- The rotor's conductor in a six-pole, 60 Hz induction motor: 2.1 N m at 1,140 rpm, about 7 N m at the start.
- It lies in and on a laminated core 70 mm long, 95.3 mm across when finished, with a 22 mm bore. The core's outside is cut by 0.35 mm after this part is in. Its slots follow this part.
- The stator has 36 slots, 10° apart.
- Fixed end turns begin at radius 50 and reach 20 mm past each end of the core.
- Behind the core, weights that turn with the rotor come within 13.8 mm of its end face.
- The air inside the closed motor should be stirred.
- 20,000 a year.

Running at 1,140 against 1,200 rpm allows 5% slip, which by itself loses only 249 × 0.05 / 0.95 = 13 W in the conductor. I die cast it through the core in A380. That alloy conducts less than half as well as pure aluminium, so the section has to be large.

There are 44 bars, each pear-shaped and 42 mm² in section. They taper inward, which leaves iron teeth an even 2.9 mm wide. The bars stop 0.4 mm below the finished surface. While the metal is cast, the extra 0.35 mm of core makes that bridge 0.75 mm. They are skewed by 10°, one stator slot, to smooth the torque.

The end rings are 7 mm thick and reach in to radius 26. Their outside lies 0.3 mm below the finished core, so the last cut misses them. Eight blades on each ring, 4 mm high, stir the air. Ring and blades end 11 mm from the core, clear of the weights.

The model, in CadQuery:

```python
"""Cage."""

import cadquery as cq

ROOT = 0.8
CORE_L = 70
STATOR_BORE_R = 48
AIR_GAP = 0.35
ROTOR_R, BARS, SKEW, RING_R, RING_L, BLADE_L, BLADES = STATOR_BORE_R - AIR_GAP, 44, 10, 26, 7, 4, 8
BAR_TOP, BAR_TOP_R, BAR_FOOT, BAR_FOOT_R = ROTOR_R - 2.2, 1.8, ROTOR_R - 16, 0.8


def rotor_bars():
    """Closed, pear-shaped slots, skewed by one stator slot."""
    top, a, foot, b = BAR_TOP, BAR_TOP_R, BAR_FOOT, BAR_FOOT_R
    bar = (
        cq.Workplane("XY")
        .moveTo(top, -a)
        .threePointArc((top + a, 0), (top, a))
        .lineTo(foot, b)
        .threePointArc((foot - b, 0), (foot, -b))
        .close()
        .twistExtrude(CORE_L, SKEW)
        .val()
    )
    return cq.Workplane("XY").polarArray(0, 0, 360, BARS).eachpoint(lambda loc: bar.moved(loc))


def cage_ends():
    """Both end rings, with the blades that stir the air inside."""
    top = CORE_L + RING_L
    profile = (
        cq.Sketch()
        .polygon([
            (RING_R, CORE_L),
            (ROTOR_R - 0.3, CORE_L),
            (ROTOR_R - 0.8, top),
            (RING_R + 0.5, top),
            (RING_R, CORE_L),
        ])
        .vertices(">Y")
        .fillet(1)
    )
    ring = cq.Workplane("XZ").placeSketch(profile).revolve(360, (0, 0, 0), (0, 1, 0))
    blades = (
        cq.Workplane("XY", origin=(0, 0, top))
        .polarArray((RING_R + ROTOR_R) / 2, 0, 360, BLADES)
        .rect(10, 3)
        .extrude(BLADE_L, taper=3)
    )
    return (
        ring.union(blades)
        .edges()
        .filter(lambda e: e.geomType() == "LINE" and abs(e.Center().z - top) < 0.001)
        .fillet(ROOT)
        .mirror("XY", (0, 0, CORE_L / 2), union=True)
    )


result = cage_ends().union(rotor_bars())
```
